Two taper roller bearings, 50 × 80 × 20 mm, carry the wrist of a palletizing robot in the tip of its forearm. This part keeps their inner rings apart and so sets their preload. Measured from the tip's middle, the rings' inner faces lie at ±38 mm; the inner rings' faces reach from 50 to 57 mm in diameter. The tip is bored to 72 mm between the bearings, but the outer rings reach in to 67.8 mm.

Bearings and seals are fitted on the bench. Only later does a 49.98 mm shaft with a 1 mm chamfer slide through, and it must find its way by hand. A screw then clamps the inner rings with about 10 kN. The bearings vary from pair to pair. One per robot, 400 a year.

Preload depends on hundredths of a millimetre and each pair of bearings differs. The spacer is therefore turned a little long from C45 and its end ground to the stack as measured, nominally 76 mm.

The ends are 56 mm outside and 50.1 mm inside, so they press only on the inner rings. After the chamfers 325 mm² bears, and 10 kN gives 31 MPa.

Without the shaft, a plain tube of 56 mm would drop 8 mm in the 72 mm bore and block it. So the middle swells to a belly of 71 mm, which lets the spacer sink by only 0.5 mm. The shaft's chamfer picks that up and lifts it into line.

The belly stops 8 mm short of each end. Carried right through, it would meet the outer rings, which reach in to 67.8 mm, and the preload would be lost.

CAD program (OpenSCAD, mm):

```openscad
// Wrist spacer. Z runs along its axis from one end, so the tip's middle lies at z = 38.

$fn = 180;

EDGE = 0.5;
MAIN_BEARING_BORE = 50;
MAIN_SHOULDER = 72;
HUB_CONE_SPACER = [56, MAIN_BEARING_BORE + 0.1];  // outer and inner diameter
WRIST_CUP = 38;
STEP = 8;  // length of the narrow step at each end
eps = 0.01;

// A cylinder with both outer corners chamfered.
module chamfered_cylinder(d, h, edge = EDGE) {
    rotate_extrude()
        polygon([
            [0, 0],
            [d / 2 - edge, 0],
            [d / 2, edge],
            [d / 2, h - edge],
            [d / 2 - edge, h],
            [0, h]
        ]);
}

// A through bore that widens at both mouths.
module chamfered_bore(d, h, edge = EDGE) {
    rotate_extrude()
        polygon([
            [0, -eps],
            [d / 2 + edge + eps, -eps],
            [d / 2, edge],
            [d / 2, h - edge],
            [d / 2 + edge + eps, h + eps],
            [0, h + eps]
        ]);
}

module wrist_spacer() {
    difference() {
        union() {
            chamfered_cylinder(HUB_CONE_SPACER[0], 2 * WRIST_CUP);
            translate([0, 0, STEP])
                chamfered_cylinder(MAIN_SHOULDER - 1, 2 * (WRIST_CUP - STEP));
        }
        chamfered_bore(HUB_CONE_SPACER[1], 2 * WRIST_CUP);
    }
}

wrist_spacer();
```
